Design the hinge shaft of a small prosthetic elbow, 300 a year. It ties a toothed lock plate to the two forearm straps, and a prosthetist must push it in by hand from the near side, and out again from the far one.

Positions run along the axis from the elbow's centre, far side positive:
- Near strap: -28.3 to -26.8, hexagon hole 10.2 mm across flats.
- Lock plate: +8 to +12.5, hexagon 10 mm from +8 to +11.3; a round recess beyond it takes the far sleeve's end.
- Far strap: +26.8 to +28.3, hexagon 9.4 mm.
- Each hexagon has one corner cut off 0.3 mm beyond the flats' radius, all in line.
- Sleeves with an 11.4 mm bore fill the spaces between.
- Washers outside the straps are hollowed to ±28.8; M5 screws through them reach in to ±18.9 and must clamp straps, sleeves and plate together, not the shaft.

The lock plate brings 15 N m, which leaves through both straps equally. Expect sweat.

Torque goes through three hexagon seats, each 0.03 mm under its hole: a push fit with little play. Since the holes step down toward the far side, each seat passes the holes before its own. A shoulder 9.9 mm across flats passes the lock plate and stops on the far strap.

Between the seats the shaft is relieved to 7.2 mm round, so only short lengths have to slide. Ramps lead each seat into its hole. A 4.2 mm bore runs right through. Where the M5 thread reaches into the relief, the shaft sees 7.5 N m / 56 mm³, about 134 MPa.

The ends stand at -28.4 and +28.65. They pass right through the straps but stay short of the washers, so the screws clamp the stack. Both ends are tapped M5, 11.5 mm deep.

The flats are milled on solid bar, then the ends and reliefs are turned. The 420 stainless is hardened to 34 HRC and the seats are ground.

CAD program (build123d, mm):

```python
"""Shaft. It is pushed through the straps and the lock plate, here called the sector, by hand, from the near side, and out again from the far one.

The end screws clamp straps, sleeves and sector with 2700 N, so nothing shifts under 5 N m, twice what 1 kg brings at the hook, 250 mm from the hinge; the hexagons carry the rest."""

from build123d import *

EDGE = 0.3
PLAY = 0.05
STRAP_Y = 26.8
STRAP_T = 1.5
END_SCREW_D = 5
NEAR_AF, SECTOR_AF, FAR_AF = 10.2, 10, 9.4  # the hexagon holes step down, so that each seat passes those before its own
HEX_PLAY, HEX_KEY = 0.03, 0.3  # the seats are so much smaller, a push fit; one corner is cut off, so far beyond the flats' radius
SHOULDER_AF, SHOULDER_L = 9.9, 1.2  # passes the sector and stops on the far strap
SHAFT_D, SHAFT_RELIEF_D, SHAFT_TIP_D, SHAFT_RAMP = 11.4, 7.2, 10.7, 2.2
SHAFT_NEAR, SHAFT_FAR = -STRAP_Y - STRAP_T - 0.1, STRAP_Y + STRAP_T + 0.35
SHAFT_SEAT, SHAFT_END_SEAT, SHAFT_CORE_D, SHAFT_THREAD_L = 5.5, 3.5, 4.2, 11.5
SECTOR_T = 4.5
SECTOR_Y = 8
SOCKET_DEPTH = 1.2


def half_section(*points):
    """The section of a round piece, from points (radius, height)."""
    with BuildSketch(Plane.XZ) as section:
        Polygon(*points, align=None)
    return section.sketch


def keyed_hexagon(af):
    """With the corner toward +x cut off, so that straps, shaft and sector go together one way only."""
    with BuildSketch() as hexagon:
        RegularPolygon(af / 2, 6, major_radius=False)
        with Locations((af / 2 + HEX_KEY, 0)):
            Rectangle(af, af, align=(Align.MIN, Align.CENTER), mode=Mode.SUBTRACT)
    return hexagon.sketch


def shaft_section():
    """Three seats, for the straps and the sector; the ramps of the reliefs between them lead each into its hole."""
    seat, relief, tip, lead = SHAFT_D / 2 - PLAY / 2, SHAFT_RELIEF_D / 2, SHAFT_TIP_D / 2, SECTOR_Y + SECTOR_T - SOCKET_DEPTH
    points = [(seat - EDGE, SHAFT_NEAR), (seat, SHAFT_NEAR + EDGE)]
    for a, b in ((SHAFT_NEAR + SHAFT_END_SEAT, lead - SHAFT_SEAT), (lead, STRAP_Y - SHOULDER_L)):
        points += [(seat, a), (relief, a + SHAFT_RAMP), (relief, b - SHAFT_RAMP), (seat, b)]
    return points + [(seat, STRAP_Y), (tip, STRAP_Y), (tip, SHAFT_FAR - 0.5), (FAR_AF / 2 - 0.2, SHAFT_FAR)]


SHAFT_FLATS = [(NEAR_AF - HEX_PLAY, SHAFT_NEAR, SHAFT_NEAR + SHAFT_END_SEAT + SHAFT_RAMP), (SECTOR_AF - HEX_PLAY, SECTOR_Y - SECTOR_T, SHAFT_FAR),
               (SHOULDER_AF, STRAP_Y - SHOULDER_L - SHAFT_RAMP, SHAFT_FAR), (FAR_AF - HEX_PLAY, STRAP_Y, SHAFT_FAR)]

with BuildPart() as shaft:
    revolve(half_section((0, SHAFT_NEAR), *shaft_section(), (0, SHAFT_FAR)), Axis.Z)
    for af, low, high in SHAFT_FLATS:
        with BuildSketch(Plane.XY.offset(low)):
            Circle(SHAFT_D)
            add(keyed_hexagon(af), mode=Mode.SUBTRACT)
        extrude(amount=high - low, mode=Mode.SUBTRACT)
    Hole(SHAFT_CORE_D / 2)
    for side, end in ((-1, SHAFT_NEAR), (1, SHAFT_FAR)):
        with Locations(Plane((0, 0, end), z_dir=(0, 0, side))):
            CounterSinkHole(END_SCREW_D / 2, END_SCREW_D / 2 + EDGE, SHAFT_THREAD_L, 90)

result = shaft.part
```
